- Job: second spring in the ankle of a prosthetic foot. It nests inside a thicker C-shaped spring and bends with it, and stiffens it further once the two touch.
- Datum: floor under the leg's axis; x to the heel, z up.
- Forefoot end: rests on a plane through (-71.1, 14.8) that rises 11° towards the heel. Two 9 mm sleeves at y = ±16 mm stand 3 mm out of it. A 17.5 mm washer clamps down round each.
- Top end: its outside face lies on a plane through (-1.6, 124.9) that falls 15° towards the heel. Two 11 mm spigots, 10.5 mm ahead of and behind that point, stand 3.2 mm out of it. The front one joins a solid nose. The pocket is 43.4 mm wide; from 11.5 mm behind that point its sides close in on 40.2 mm radii, and it ends 16 mm ahead of the point. Two M8 bolts in the spigots press a 3.42 mm plate against the leaf's inside face.
- Outer spring's inside face: 56.5 mm radius about (-24.8, 92.6) at the back; 0.5 mm must stay free there.
- Share of the moment: about 24 N m in walking. It must also follow the outer spring at 4,130 N on the forefoot.
- The two sides bend separately at the forefoot.
- Wet with sweat; 1,500 needed yearly.

Thickness is settled first. The spigots stand 3.2 mm into this leaf, so at 4 mm they stop 0.8 mm short of its inner face and the clamp squeezes laminate, not metal. At 24 N m, 6 × 24,000 / (51 × 4²) gives 176 MPa at the back.

It is a constant 4 mm of carbon and epoxy prepreg, press-cured and routed. Its outside face at the back has a 56 mm radius, which keeps the 0.5 mm gap.

The width is 55 mm low in the curve and narrows to 43 mm for the pocket. There it has an 11.2 mm hole for the rear spigot and a fork round the front one. The nose runs 16 mm past the sleeves, so each washer lies wholly on the leaf. Its corners have a 9 mm radius.

A 2 mm slot from the nose frees the two sides. It ends 93 mm behind the sleeves in a 4.5 mm hole, against cracks.

CAD program (FreeCAD, mm):

```python
"""Inner leaf."""

from math import asin, cos, degrees, radians, sin
import FreeCAD as App
import Part
from FreeCAD import Vector

INNER_T = 4
OUTER_T = 5                    # at the forefoot clamp
OUTER_TOP_T = 10               # in the adapter, where the whole ankle moment passes the rear spigot's hole
SHIM_T = 0.5
EDGE_R = 0.3                   # sanded
SLOT_W = 2
STOP_HOLE_D = 4.5              # ends each slot, against cracks
INNER_SLOT = 93                # the slot's end, along the leaf behind the forefoot screws
INNER_RUNS = [10, (176, 20), (86, 15), (52, 56)]
SOLE_FLAT = 24
SOLE_R = 260
C_W, TOP_W = 55, 43            # both C-springs, in the curve and in the adapter
INNER_NECK = [(77, C_W / 2), (95, 25), (112, TOP_W / 2)]
INNER_NOSE, INNER_NOSE_R = 16, 9        # ahead of the forefoot screws
C_FRONT, C_REAR, C_TOP = -50, 45, 150   # the room that the C-springs' curve takes
NOSE_TRIM, TOP_TRIM = 2, 60             # how far the faces run on past the outline
CLAMP_X, CLAMP_SLOPE = -71, 11          # on the outer leaf's upper face
SCREW_GAP = 32
SLEEVE_HOLE_D = 9.3
LEAD_IN = 0.4
BOLT_AT = Vector(-3.5, 0, 117.7)        # midway between the heads, on their bearing plane
SEAT_SLOPE = 15
BOLT_GAP = 21
SPIGOT_D = 11
SPIGOT_HOLE_D = 11.2                    # the rear spigot takes the leaves' shear here, with 16 mm of laminate to each side
PRONG_R = 3.5                           # the front spigot runs into the adapter's nose, and the leaves' ends fork round it
PLATE_T = 3.42
TOP_END_X, TOP_END_R = 11.5, 40         # from here the leaves' ends narrow on this radius, as their pocket does
POCKET_PLAY = 0.2
BODY_BACK = 30
UP = Vector(0, 0, 1)

# A run is (start, heading, length, radius)    # radius: 0 if straight, negative if it turns right


def way(angle):
    return Vector(cos(radians(angle)), 0, sin(radians(angle)))


def length_of(runs):
    return sum(length for start, heading, length, radius in runs)


def along(runs, s):
    """The point and the heading at s along a face."""
    (start, heading, length, radius), *rest = runs
    if rest and s > length:
        return along(rest, s - length)
    if not radius:
        return start + way(heading) * s, heading
    turned = heading + degrees(s / radius)
    return start + (way(heading + 90) - way(turned + 90)) * radius, turned


def end_of(runs):
    return along(runs, length_of(runs))


def course(point, heading, pieces):
    """A face, from its lengths and (radius, turn) pairs."""
    runs = []
    for piece in pieces:
        radius, turn = piece if isinstance(piece, tuple) else (0, 0)
        length = radius * radians(abs(turn)) if radius else piece
        runs.append((point, heading, length, radius if turn > 0 else -radius))
        point, heading = end_of(runs)
    return runs


def landed(runs, point, heading, last):
    """The face carried on by the arc that meets the line through point at that heading, and by a last piece."""
    start, turned = end_of(runs)
    radius = (point - start).dot(way(heading - 90)) / (1 - cos(radians(heading - turned)))
    return runs + course(start, turned, [(radius, heading - turned), last])


def beside(runs, gap):
    """The parallel face, gap to the left."""
    return [(start + way(heading + 90) * gap, heading, length * (1 - gap / radius) if radius else length,
             radius - gap if radius else 0) for start, heading, length, radius in runs]


def between(runs, first, last):
    """The stretch of a face from first to last along it."""
    stretch, s = [], 0
    for run in runs:
        length, radius = run[2:]
        a, b = max(first - s, 0), min(last - s, length)
        if b - a > 1e-6:
            stretch.append((*along([run], a), b - a, radius))
        s += length
    return stretch


def draw(runs):
    edges = []
    for run in runs:
        length, radius = run[2:]
        start, middle, end = (along([run], length * k)[0] for k in (0, 0.5, 1))
        if radius:
            edges.append(Part.Arc(start, middle, end).toShape())
        else:
            edges.append(Part.makeLine(start, end))
    return edges


def make_face(edges):
    return Part.Face(Part.Wire(Part.sortEdges(edges)[0]))


def side_view(upper, lower):
    """The sketch between two faces."""
    return make_face(draw(upper + lower) + [
        Part.makeLine(upper[0][0], lower[0][0]),
        Part.makeLine(end_of(upper)[0], end_of(lower)[0]),
    ])


def plane_at(point, heading):
    """A plane that lies on a face, with its x along it."""
    return App.Placement(point, App.Rotation(Vector(0, -1, 0), heading))


def from_below(plane):
    return plane * App.Placement(Vector(), App.Rotation(Vector(1, 0, 0), 180))


CLAMP_Z = SOLE_R * (1 - cos(radians(CLAMP_SLOPE))) + SOLE_FLAT * sin(radians(CLAMP_SLOPE)) + OUTER_T * cos(radians(CLAMP_SLOPE))
STACK = PLATE_T + INNER_T + SHIM_T + OUTER_TOP_T


def in_clamp(height, back=0):
    return Vector(CLAMP_X, 0, CLAMP_Z) + way(CLAMP_SLOPE + 90) * height + way(CLAMP_SLOPE) * back


def in_seat(height):
    return BOLT_AT + way(90 - SEAT_SLOPE) * height


INNER_UPPER = landed(
    course(in_clamp(SHIM_T + INNER_T, -INNER_NOSE - NOSE_TRIM), CLAMP_SLOPE,
           [INNER_NOSE + NOSE_TRIM + INNER_RUNS[0]] + INNER_RUNS[1:]),
    in_seat(PLATE_T), 180 - SEAT_SLOPE, TOP_TRIM)
INNER_LOWER = beside(INNER_UPPER, -INNER_T)
INNER_SLOT_RUNS = between(INNER_UPPER, 0, INNER_NOSE + NOSE_TRIM + INNER_SLOT)
SEAT = plane_at(in_seat(0), -SEAT_SLOPE)
SCREWS = [(0, -SCREW_GAP / 2), (0, SCREW_GAP / 2)]
BOLTS = [(-BOLT_GAP / 2, 0), (BOLT_GAP / 2, 0)]


def neck_view(rows):
    """The upper part of a C-spring from the front, where it narrows into the adapter."""
    edges = []
    for side in (-1, 1):
        edge = Part.BSplineCurve()
        edge.interpolate(Points=[Vector(C_FRONT, side * y, z) for z, y in rows], InitialTangent=UP, FinalTangent=UP)
        edges.append(edge.toShape())
        edges.append(Part.makeLine(Vector(C_FRONT, side * TOP_W / 2, rows[-1][0]), Vector(C_FRONT, side * TOP_W / 2, C_TOP)))
    edges.append(Part.makeLine(Vector(C_FRONT, -TOP_W / 2, C_TOP), Vector(C_FRONT, TOP_W / 2, C_TOP)))
    edges.append(Part.makeLine(Vector(C_FRONT, -C_W / 2, rows[0][0]), Vector(C_FRONT, C_W / 2, rows[0][0])))
    return make_face(edges)


def inner_plan():
    """The lower part of the inner leaf from above, up to its neck."""
    nose = in_clamp(SHIM_T + INNER_T / 2, -INNER_NOSE).x
    box = Part.makeBox(C_REAR - nose, C_W, INNER_NECK[0][0], Vector(nose, -C_W / 2, 0))
    corners = [e for e in box.Edges if e.BoundBox.ZLength > 1 and e.BoundBox.XMax < nose + 1]
    return box.makeFillet(INNER_NOSE_R, corners)


def fork_view():
    """A C-spring's top end, forked round the front spigot."""
    half, notch = TOP_W / 2, SPIGOT_D / 2 + POCKET_PLAY
    centre = Vector(TOP_END_X, half - TOP_END_R, 0)
    turn = degrees(asin((notch + PRONG_R - centre.y) / (TOP_END_R - PRONG_R)))
    prong = centre + Vector(-cos(radians(turn)), sin(radians(turn)), 0) * (TOP_END_R - PRONG_R)
    side = [
        Part.makeLine(Vector(BODY_BACK, half, 0), Vector(TOP_END_X, half, 0)),
        Part.makeCircle(TOP_END_R, centre, UP, 90, 180 - turn),
        Part.makeCircle(PRONG_R, prong, UP, 180 - turn, 270),
        Part.makeLine(Vector(prong.x, notch, 0), Vector(-BOLT_GAP / 2, notch, 0)),
    ]
    return make_face(side + [e.mirror(Vector(), Vector(0, 1, 0)) for e in side] + [
        Part.makeCircle(notch, Vector(-BOLT_GAP / 2, 0, 0), UP, -90, 90),
        Part.makeLine(Vector(BODY_BACK, -half, 0), Vector(BODY_BACK, half, 0)),
    ])


def top_end():
    """What lies beyond a C-spring's forked top end."""
    room = Part.makeBox(TOP_TRIM, C_W, 2 * STACK, Vector(TOP_END_X - TOP_TRIM, -C_W / 2, 0))
    return room.cut(fork_view().extrude(UP * (2 * STACK))).transformed(SEAT.toMatrix())


def slot_view(runs):
    return side_view(beside(runs, 1), beside(runs, -OUTER_TOP_T - 1))


def long_edges(part):
    """The long edges of a leaf; a fillet runs on from them round both ends."""
    return [e for e in part.Edges
            if e.Length > STACK and abs(e.tangentAt((e.FirstParameter + e.LastParameter) / 2).y) < 0.5]


def inner_blank():
    """The inner leaf as it is routed from its panel."""
    neck = neck_view(INNER_NECK).extrude(Vector(C_REAR - C_FRONT, 0, 0))
    blank = inner_plan().fuse(neck).removeSplitter()
    side = side_view(INNER_UPPER, INNER_LOWER).translated(Vector(0, -C_W, 0))
    blank = blank.common(side.extrude(Vector(0, 2 * C_W, 0)))
    blank = blank.cut(top_end())
    return blank.makeFillet(EDGE_R, long_edges(blank))


def lead_in_hole(diameter, plane, x, y):
    """A hole down from a plane, with a chamfered mouth."""
    r = diameter / 2
    profile = Part.makePolygon([Vector(0, 0, 0), Vector(r + LEAD_IN, 0, 0), Vector(r, 0, -LEAD_IN),
                                Vector(r, 0, -STACK), Vector(0, 0, -STACK), Vector(0, 0, 0)])
    hole = Part.Face(profile).revolve(Vector(), UP, 360)
    return hole.transformed((plane * App.Placement(Vector(x, y, 0), App.Rotation())).toMatrix())


leaf = inner_blank()
slot = slot_view(INNER_SLOT_RUNS).translated(Vector(0, -SLOT_W / 2, 0))
leaf = leaf.cut(slot.extrude(Vector(0, SLOT_W, 0)))
stop_hole = Part.makeCylinder(STOP_HOLE_D / 2, 2 * STACK, Vector(0, 0, -STACK))
leaf = leaf.cut(stop_hole.transformed(plane_at(*end_of(INNER_SLOT_RUNS)).toMatrix()))
for x, y in SCREWS:
    leaf = leaf.cut(lead_in_hole(SLEEVE_HOLE_D, from_below(plane_at(in_clamp(SHIM_T), CLAMP_SLOPE)), x, y))
leaf = leaf.cut(lead_in_hole(SPIGOT_HOLE_D, plane_at(in_seat(PLATE_T + INNER_T), -SEAT_SLOPE), *BOLTS[1]))

result = leaf
Part.show(result)
```
